- Trim on top of a server's painted steel lid, round the key lock and the finger recess beside it. It hides two stud heads and keeps keys from scratching the paint.
- Datum: x from the lid's middle, y from the chassis front edge.
- Lock head: 13.6 mm across, 0.6 mm high, at (-158, 207).
- Finger recess: x -171.5 to -147.5, y 216 to 257, corners 3 mm. It must stay open.
- Stud heads: 3 mm, flush, at (-159.5, 265.5) and (-159.5, 281.5).
- The lid is flat out to x -178, where its bend begins.
- The next unit in a rack leaves 1.4 mm above the lid.
- Indoor air up to 35 °C; 20,000 pieces a year.

With 1.4 mm of headroom and no load but keys and fingertips, a film is enough: black polycarbonate, V0, 0.5 mm thick, with adhesive on its back. It ends up 0.1 mm below the top of the lock head, so it adds nothing to the server's height.

A steel-rule die cuts it, which suits a plain outline. The piece is 35 x 98.2 mm with 1 mm corners. It stays 1.5 mm inside the start of the lid's bend, so its edge lies on flat metal, and it runs to y 295, past both studs.

The lock gets a 14 mm hole, 0.2 mm clear all round. That hole would end 2 mm from the finger recess and leave a thin strip that tears when the waste is pulled out. I cut the strip away with a 10 mm wide passage, so lock and recess share one opening.

The model, in FreeCAD:

```python
"""Lock plate."""

import FreeCAD as App
import Part
from FreeCAD import Vector

HEIGHT = 87.5
BUTTON = (159.5, 251.5)
POCKET_X = 12
POCKET_Y = (-35.5, 5.5)
LOCK = (-158, 207)
PLATE_FILM = 0.5


def rounded_plate(u, v, radius):
    box = Part.makeBox(
        u[1] - u[0], v[1] - v[0], PLATE_FILM, Vector(u[0], v[0], HEIGHT)
    )
    upright = [e for e in box.Edges if abs(e.tangentAt(e.FirstParameter).z) > 0.9]
    return box.makeFillet(radius, upright)


cover_window = rounded_plate(
    (-BUTTON[0] - POCKET_X, -BUTTON[0] + POCKET_X),
    [BUTTON[1] + y for y in POCKET_Y],
    3,
)

lock_hole = Part.makeCylinder(14 / 2, PLATE_FILM, Vector(LOCK[0], LOCK[1], HEIGHT))

lock_slot = Part.makeBox(
    10, 8, PLATE_FILM, Vector(LOCK[0] - 10 / 2, LOCK[1] + 7 - 8 / 2, HEIGHT)
)

plate = (
    rounded_plate((-176.5, -141.5), (LOCK[1] - 10.2, 295), 1)
    .cut(cover_window)
    .cut(lock_hole)
    .cut(lock_slot)
    .removeSplitter()
)

result = plate
Part.show(result)
```
